- Guard over the chains on the drive side of an overhead hose reel.
- Datum: reel axis; x forward, y up, z outward from the ends of the cover's posts.
- Posts: M6 threads at (−108, −340), (−108, 135), (105, 535), (−25, 565).
- Support channel: front face at x = 130, with M6 threads at y −80 and 120, z −17.
- Base plate at y = −426. Above y = 400 a hood, 290 mm wide and up to y = 600, ends at this cover.
- M20 cable gland at (60, −370).
- Chains 24 and 46 mm behind the cover are oiled at (−30, 25) through a window with a cap on two M6 threads, 105 mm apart upright.
- Spray and wash water. 40 a year.

One sheet has to close an area over a metre high, from the base plate to the hood's top. DC01 of 2 mm, laser cut, spans between the four posts without a frame.

The plate follows the hood's outline at the top and narrows to the support below. Its front edge is folded back 35 mm and laps the outside of the channel's front face, where two screws hold it. Water running down the front then meets a lap instead of an open joint.

The oiling window is an upright slot, 70 × 30 mm, so both chains can be reached without taking the guard off. Clinch nuts above and below it hold the cap, because 2 mm sheet is too thin for an M6 thread. A 20.5 mm hole takes the gland. The cover is powder coated.

The part in build123d (millimetres):

```python
"""Side cover."""

import math
from functools import cache
from build123d import *

SHEET = 2
PLATE = 4
CLEAR = {3: 3.4, 4: 4.5, 5: 5.5, 6: 6.6, 8: 9, 10: 11, 12: 13.5, 16: 17.5}
CLINCH_HOLE = 8.7
GLAND_HOLE = 20.5
PORTAL_TOP = 1275
SUPPORT = 172  # from the reel's middle to the support channel's inner face
SUPPORT_OUT = SUPPORT + PLATE
SUPPLY_AT = (288, -150, 1705)
SUPPLY_FLOOR = PORTAL_TOP + PLATE - SUPPLY_AT[2]
SIDE_HALF, SIDE_POST_L, SIDE_POSTS = 130, 55, ((-108, -340), (-108, 135), (105, 535), (-25, 565))
SIDE_OUT = SUPPORT_OUT + SIDE_POST_L
SIDE_LAP, LAP_SCREWS, LAP_SCREW_Z = 35, (-80, 120), 214
OILING_AT = (-30, 25)
OILING_SCREWS = 105
OILING_WINDOW = (70, 30)
HOOD_BOTTOM, HOOD_WAIST, HOOD_TOP, HOOD_HALF, HOOD_TOP_HALF, HOOD_MOUTH, HOOD_BACK = 400, (460, 530), 600, 145, 95, 118, 490
COVER_LEAD = (60, -370)
FAR = 3500  # further than any piece reaches


def bend_radius(t):
    return math.ceil(2.5 * t) / 2


def folded(plane, t, *corners):
    """The section of a sheet t thick that follows the corners; the metal lies to their left."""
    line = [Vector(c) for c in corners]
    ways = [(b - a).normalized() for a, b in zip(line, line[1:])]
    lefts = [Vector(-w.Y, w.X) for w in (ways[0], *ways, ways[-1])]
    other = [p + (a + b) * (t / (1 + a.dot(b))) for p, a, b in zip(line, lefts, lefts[1:])]
    with BuildSketch(plane, mode=Mode.PRIVATE) as section:
        Polygon(*line, *other[::-1], align=None)
        for p, q, a, b in zip(line[1:], other[1:], ways, ways[1:]):
            outer, inner = (p, q) if a.cross(b).Z > 0 else (q, p)
            fillet(section.vertices().sort_by_distance(inner)[0], bend_radius(t))
            fillet(section.vertices().sort_by_distance(outer)[0], bend_radius(t) + t)
    return section.sketch


def outline(plane, *corners, r=0):
    """A polygon with its corners rounded by r; a third number on a corner is its own radius."""
    points = [Vector(*tuple(c)[:2]) for c in corners]
    if sum(a.cross(b).Z for a, b in zip(points, points[1:] + points[:1])) < 0:
        points, corners = points[::-1], corners[::-1]
    with BuildSketch(plane, mode=Mode.PRIVATE) as shape:
        Polygon(*points, align=None)
        for p, c in zip(points, corners):
            if radius := c[2] if isinstance(c, tuple) and len(c) > 2 else r:
                fillet(shape.vertices().sort_by_distance(p)[0], radius)
    return shape.sketch


def flat(z=0):
    return Plane.XY.offset(z)


def across(x=0):
    """The plane of y and z at x; it extrudes toward +x."""
    return Plane.YZ.offset(x)


def facing(y=0):
    """The plane of x and z at y; it extrudes toward -y."""
    return Plane.XZ.offset(-y)


def holes(plane, d, points, depth=FAR):
    """Holes at the points of a plane: right through, or depth to each side of it."""
    with Locations(*[plane.location * Pos(*p) for p in points]):
        Hole(d / 2, depth)


def slots(plane, d, points, play, turn=0):
    """Holes in which a bolt can move by play to each side."""
    with BuildSketch(plane, mode=Mode.PRIVATE) as cuts:
        with Locations(*points):
            SlotCenterToCenter(2 * play, d, turn)
    extrude(cuts.sketch, 2 * PLATE, both=True, mode=Mode.SUBTRACT)


def pair(spacing, upright=False, centre=(0, 0)):
    return [(centre[0] + (0 if upright else s), centre[1] + (s if upright else 0)) for s in (-spacing / 2, spacing / 2)]


HOOD = [(HOOD_MOUTH, HOOD_BOTTOM), (HOOD_HALF, HOOD_WAIST[0]), (HOOD_HALF, HOOD_WAIST[1]), (HOOD_TOP_HALF, HOOD_TOP), (-HOOD_TOP_HALF, HOOD_TOP), (-HOOD_HALF, HOOD_WAIST[1]), (-HOOD_HALF, HOOD_BACK)]


@cache
def make_side_cover():
    """Its front edge laps round the front of the support channel."""
    front, top = SIDE_HALF - bend_radius(SHEET), HOOD_BOTTOM - 2
    with BuildPart() as cover:
        extrude(outline(flat(), (-SIDE_HALF, SUPPLY_FLOOR), (front, SUPPLY_FLOOR, 0), (front, HOOD_BOTTOM + 20), *HOOD[1:-1], (-HOOD_HALF, HOOD_BOTTOM), (-SIDE_HALF, HOOD_BOTTOM - 15), r=3), SHEET)
        extrude(folded(facing(top), SHEET, (front - 1, 0), (SIDE_HALF, 0), (SIDE_HALF, -SIDE_LAP)), top - SUPPLY_FLOOR)
        holes(flat(), CLEAR[6], SIDE_POSTS)
        holes(flat(), GLAND_HOLE, [COVER_LEAD])
        holes(flat(), CLINCH_HOLE, pair(OILING_SCREWS, True, OILING_AT))
        slots(flat(), OILING_WINDOW[1], [OILING_AT], (OILING_WINDOW[0] - OILING_WINDOW[1]) / 2, 90)
        holes(across(SIDE_HALF), CLEAR[6], [(y, LAP_SCREW_Z - SIDE_OUT) for y in LAP_SCREWS], 2 * SHEET)
    return cover.part


result = make_side_cover()
```
